Each detector spins two gratings at about 4400 rpm and has one fixed mirror. The same mount should carry all three: 4,500 a year. Heights are from the end of the shaft.

- Grating: 32 x 32 mm, 17.7 g, 6 mm from the middle of its face to its flat back, centre of mass 2.5 mm behind the face. The middle of the face lies on the shaft's axis, 18 mm up. Its lines run along an edge and must stand parallel to the axis.
- Motor shaft: 5 mm, end chamfered 0.5 mm, with a flat 2 mm from the axis that faces the way the grating faces.
- Mirror: 30 x 30 x 6 mm, face on the axis, lower edge as high as the grating's. It stands on a fixed 5 mm pin with the same chamfer. A 3 mm pin, 6.5 mm to the side, ends 2 mm lower.
- Unbalance must not shake the optics.
- Free room round the motor shafts: 22 mm radius, from 15 mm below to 52 mm above.

At 4400 rpm the balance shapes this part. The grating's mass lies behind the axis: 17.7 g x 2.52 mm = 45 g mm, which alone would pull 45e-6 x 461² = 9.6 N round and round. The 4.5 mm wall behind it adds 66 g mm. So a foot and a head, 11 and 10 mm high, reach forward. Before drilling they weigh 32 g together, with their centre 3.5 mm in front of the axis: 111 g mm, which cancels both. With one at each end, there is hardly any wobble either.

The optic is bonded against the wall and stands on the foot, which sets its height and the direction of its lines.

The bore is reamed to 5.02 mm for 8.6 mm, then continues at 4.8 mm. The shaft's chamfer meets that step, so the height needs no setting. An M3 screw from the front bears on the flat. Two 3.03 mm holes lie opposite each other: one keys the mirror, and the pair keeps the balance.

Milled from 6063 bar, anodised black.

The model, in build123d:

```python
"""Optic mount. Seats a square optic by its back and lower edge, with its face on the axis of the bore. Foot and head balance a grating. z = 0 is the mount's underside, 9 mm below the end of the shaft."""

from build123d import *

SHAFT_D = 5
MOUNT_X = (-10.5, 17.5)
MOUNT_W = 20
MOUNT_H = 54
MOUNT_SEAT = (11, 44)
MOUNT_REAMED, MOUNT_DRILLED, MOUNT_LOCK, MOUNT_PIN = 8.6, 9.1, 4.5, 6.5
OPTIC_T = 6


def opposite(point):
    return [point, (-point[0], -point[1])]


def about(middle, size):
    return middle - size / 2, middle + size / 2


CUT = Mode.SUBTRACT


def level(z):
    return Plane.XY.offset(z)


def side(x):
    return Plane.YZ.offset(x)


def outline(points, r=0):
    with BuildSketch() as sketch:
        Polygon(*points, align=None)
        if r:
            fillet(sketch.vertices(), r)
    return sketch.sketch


def rect(u, v, r=0):
    (u0, u1), (v0, v1) = sorted(u), sorted(v)
    return outline([(u0, v0), (u1, v0), (u1, v1), (u0, v1)], r)


def discs(d, *points):
    with BuildSketch() as sketch:
        with Locations(*(points or [(0, 0)])):
            Circle(d / 2)
    return sketch.sketch


def prism(sketch, plane, depth, draft=0):
    """A sketch extruded from a plane, narrowing by the draft."""
    with BuildPart() as solid:
        extrude(sketch, abs(depth), dir=(0, 0, 1), taper=draft)
        if depth < 0:
            mirror(about=Plane.XY, mode=Mode.REPLACE)
    return plane.location * solid.part


def block(x, y, z):
    return prism(rect(x, y), level(z[0]), z[1] - z[0])


with BuildPart() as mount:
    add(block(MOUNT_X, about(0, MOUNT_W), (0, MOUNT_H)))
    add(block((-OPTIC_T, MOUNT_X[1]), about(0, MOUNT_W), MOUNT_SEAT), mode=CUT)
    add(prism(discs(SHAFT_D - 0.2) + discs(2.8, *opposite((0, MOUNT_PIN))), level(0), MOUNT_DRILLED), mode=CUT)  # stands on the shaft's end
    add(prism(discs(SHAFT_D + 0.02) + discs(3.03, *opposite((0, MOUNT_PIN))), level(0), MOUNT_REAMED), mode=CUT)
    add(prism(discs(3, (0, MOUNT_LOCK)), side(0), MOUNT_W), mode=CUT)

result = mount.part
```
